Two arms of a drone come off for repair. On each, a thumb-worked lever must lift a locking pin out of socket and arm, and a spring must return it. That makes 200 levers a year, used outdoors.

Datum: the socket's mouth, x outward along the arm, y up from its axis.
- Socket 32 mm across, behind x 0; the arm inside is 28 mm.
- The pin is 4 x 10 mm. Its hole crosses the arm's skin at x -10, y 14, and its outer end leans 9 degrees toward -x. Locked, it reaches 1.8 mm below that skin.
- Pivot: 3 mm pin at x 62, y 26, between ears 12.6 mm apart.
- The mount below rises to y 18.5, with a stop at x 86 to 89, y 22.1.
- Spring: 5 mm across, standing on y 17 at x 79. It gives 5.6 N at 10 mm length.
- A pull on the arm must not lift the pin.

To free the arm, the pin must rise 1.8 mm out of the tube and 2 mm more out of the socket wall. The pin sits 73 mm from the pivot, so a swing of 4 degrees lifts it 73 x 0.07 = 5.1 mm. That is 1.3 mm more than needed.

The lever is a 12 mm wide rocker of sintered PA12, 108 mm long. Its head rests on the socket and holds the pin in a blind 4.1 mm hole, glued. The hole leans 9 degrees, nearly square to the line to the pivot. A pull on the arm therefore acts almost in line with the pivot and does not turn the lever.

Round the 3.3 mm pivot hole the body swells to a boss of 4.2 mm radius. The tail's underside lies at y 24 and meets the stop after 4 degrees. A pocket 3 mm deep keeps the spring in place. There, 5.6 x 17 / 72 leaves only 1.3 N on the pin, enough to seat it but not to force it home. The head also has a 3 mm cross hole.

CAD program (CadQuery, mm):

```python
"""Lock lever. A rocker: a thumb on its tail lifts the pin in its head out of socket and tube."""

import math
import cadquery as cq

ARM_D = 28
SLEEVE_D, SLEEVE_L = 32, 52
ARM_PIN_X = 42
ARM_PIN_D = 4
PIN_RAKE = 9  # square to the line from the lock lever's pivot, so that a pull on the arm cannot lift the pin
TONGUE_L = 91
LEVER_PIVOT, LEVER_H, LEVER_IN, LEVER_OUT = (62, 26), 12, 24, 31
LEVER_SPRING_X = 79
LEVER_PIN_D = 3
LEVER_SPRING = (5, 0.6, 10, 13)  # outside, wire, fitted and free length
LEVER_SEAT = 17  # where that spring stands, from the arm's axis
LOCK_PIN_L, LOCK_PIN_IN, LEVER_EYE = 10, 1.8, (-9, 27)
GLUE_GAP = 0.2


def post(at, diameter):
    """A round bar across the lever's full thickness."""
    return cq.Workplane("XY").center(*at).circle(diameter / 2).extrude(LEVER_H / 2, both=True)


def outline(points):
    """A polygon sketch; a third number on a point is its corner radius."""
    flat = [p[:2] for p in points]
    sketch = cq.Sketch().polygon(flat + flat[:1])
    for x, y, *own in points:
        if own:
            sketch = sketch.vertices(cq.selectors.NearestToPointSelector((x, y, 0))).fillet(own[0]).reset()
    return sketch


def pin_seat(x):
    """A raked pin's place on an arm tube's skin, so far along x; its z axis points outward."""
    rake = math.radians(PIN_RAKE)
    return cq.Plane(origin=(x, ARM_D / 2, 0), xDir=(0, 0, 1), normal=(-math.sin(rake), math.cos(rake), 0))


pin, rest = ARM_PIN_X - SLEEVE_L, SLEEVE_D / 2
blank = outline([(pin - 7, rest), (pin + 9, rest), (pin + 16, LEVER_IN, 3), (TONGUE_L, LEVER_IN), (TONGUE_L, LEVER_OUT - 2, 2),
                 (LEVER_PIVOT[0], LEVER_OUT, 20), (pin - 3, LEVER_OUT + 2, 4)])
lock_pin_hole = (
    cq.Workplane(pin_seat(pin))
    .circle((ARM_PIN_D + GLUE_GAP / 2) / 2)
    .extrude(LOCK_PIN_L - LOCK_PIN_IN, both=True)
)
spring_pocket = (
    cq.Workplane("XZ", origin=(LEVER_SPRING_X, LEVER_SEAT, 0))
    .circle((LEVER_SPRING[0] + 0.8) / 2)
    .extrude(-LEVER_SPRING[2])
)
lever = (
    cq.Workplane("XY")
    .placeSketch(blank)
    .extrude(LEVER_H / 2, both=True)
    .union(post(LEVER_PIVOT, 2 * 4.2))
    .cut(post(LEVER_PIVOT, LEVER_PIN_D + 2 * 0.15))
    .cut(lock_pin_hole)
    .cut(post(LEVER_EYE, LEVER_PIN_D))
    .cut(spring_pocket)
)

result = lever
```
